Front plate for a drone's camera, 20,000 a year. It closes the housing, frames both lenses and is what people see first.

Datum: the pitch axis, with x across and z up from the middle. The housing's mouth lies 12.8 mm ahead of the axis. It measures 46 x 35 mm outside, from x -24.5 to 21.5, with 3.5 mm corners and walls of 1.2 mm. A thermal lens, 13 mm across, looks out at x -9.5 and reaches 14.2 mm ahead of the axis. A separate square hood, 23 x 23 mm with 1.5 mm corners, goes round it and is held by your plate. The colour lens barrel, 9.5 mm across at x 12, reaches 15.7 mm.

The camera tilts within a link that leaves 23 mm round the pitch axis. Inertia in a hard landing is about 2 N. Outdoors, dry.

I need a thin frame that finds its place on the housing by itself and leaves both lenses free. Die-cast aluminium A380 gives the crisp edges and the spigot in one shot, and it moves with the heat as a metal housing does. It is painted.

The plate is 3 mm deep, so its front lies 15.8 mm ahead of the axis, 0.1 mm beyond the colour lens, which keeps flat things off it. Square front edges would reach 23.6 mm from the pitch axis, past the 23 mm allowed; rounded by 2.4 mm they stay at about 22.6.

Behind, it is hollowed to a 1.4 mm front wall, which saves weight at the far end of the camera. A spigot about 1 mm thick goes 0.8 mm into the housing with 0.1 mm of play and locates the bonded joint.

The hood's opening is 23.3 mm square, and the colour lens has a 10.2 mm hole. A panel sunk by 0.25 mm surrounds that hole, so the lens barrel stands 0.15 mm out of the panel, and a corner or a stone can still touch it.

A closer fit of 0.05 mm a side would not surely leave the colour lens free or let the hood in: the spigot lets the plate shift by 0.1 mm, and paint takes about 0.05 mm a side. The hood has 0.15 mm a side, which just covers both. The colour lens has 0.35 mm, which leaves 0.2 mm for the camera behind it to sit off its place.

These are the sizes at the back of the front wall. From there the walls of both openings widen by 1.5 degrees toward the front, and the outside of the spigot narrows by as much toward its tip, because straight walls would drag in the die.

The model, in OpenSCAD:

```openscad
// Camera face.

$fn = 96;

GIMBAL_H = 8.5;
LINK_A = 30;
// from the pitch axis and the middle; ahead is -y
CAMERA_X = [-24.5, LINK_A - GIMBAL_H];
CAMERA_Y = [-15.8, 14.2];
CAMERA_HALF = 17.5;
FACE_T = 3;
CAMERA_WALL = 1.2;
CAMERA_R = 3.5;
THERMAL_X = -9.5;
COLOUR_X = 12;
HOOD_W = 23;
COLOUR_D = 9.5;
FACE_PANEL = [18.3, 0.25];
HOOD_PLAY = 0.15;  // a side; the spigot's play and the paint take 0.15
COLOUR_PLAY = 0.35;
DIE_DRAFT = 1.5;  // degrees
FACE_FILLET = 2.4;

CAMERA_MOUTH = CAMERA_Y[0] + FACE_T;

// Outlines are [x0, x1, y0, y1, corner radius], seen from the front.
inner = [CAMERA_X[0], CAMERA_X[1], -CAMERA_HALF, CAMERA_HALF, CAMERA_R];

function hood_outline(play = 0) = [
    THERMAL_X - HOOD_W / 2 - play, THERMAL_X + HOOD_W / 2 + play,
    -HOOD_W / 2 - play, HOOD_W / 2 + play, 1.5
];

// Spans the outline with a round child at each corner's centre.
module corners(box) {
    r = box[4];
    hull()
        for (x = [box[0] + r, box[1] - r], y = [box[2] + r, box[3] - r])
            translate([x, y, 0]) children();
}

// An outline at height z0, drawn to z1 and narrowing on the way by the draft.
module prism(box, z0, z1, draft = 0, inset = 0) {
    h = abs(z1 - z0);
    r = box[4] - inset;
    corners(box)
        translate([0, 0, z0])
            rotate([z1 < z0 ? 180 : 0, 0, 0])
                cylinder(h = h, r1 = r, r2 = r - h * tan(draft));
}

// The front plate, its front edge rounded.
module plate() {
    front = -CAMERA_Y[0];
    corners(inner)
        rotate_extrude()
            polygon(concat(
                [[0, -CAMERA_MOUTH], [CAMERA_R, -CAMERA_MOUTH]],
                [for (i = [0:24]) let (a = i * 90 / 24)
                    [CAMERA_R - FACE_FILLET * (1 - cos(a)),
                     front - FACE_FILLET * (1 - sin(a))]],
                [[0, front]]
            ));
}

module face() {
    narrow = -CAMERA_Y[0] - 1.5;  // just behind the front wall; both openings widen from here to the front
    depth = 2.5;

    difference() {
        union() {
            plate();
            // spigot
            prism(inner, -CAMERA_MOUTH + 0.1, -CAMERA_MOUTH - 0.801, DIE_DRAFT, CAMERA_WALL + 0.1);
        }

        // hollow behind the front wall
        prism(inner, -CAMERA_MOUTH - 2, -CAMERA_Y[0] - 1.4, 3, CAMERA_WALL + 1.1);

        // panel recess
        prism([THERMAL_X, FACE_PANEL[0], -HOOD_W / 2 - 0.05, HOOD_W / 2 + 0.05, 1.5],
              -CAMERA_Y[0] - FACE_PANEL[1], -CAMERA_Y[0] + 1);

        // hood opening
        prism(hood_outline(HOOD_PLAY), narrow, narrow + depth, -DIE_DRAFT);

        // colour camera opening
        translate([COLOUR_X, 0, narrow])
            cylinder(h = depth,
                     r1 = COLOUR_D / 2 + COLOUR_PLAY,
                     r2 = COLOUR_D / 2 + COLOUR_PLAY + depth * tan(DIE_DRAFT));
    }
}

rotate([90, 0, 0]) face();
```
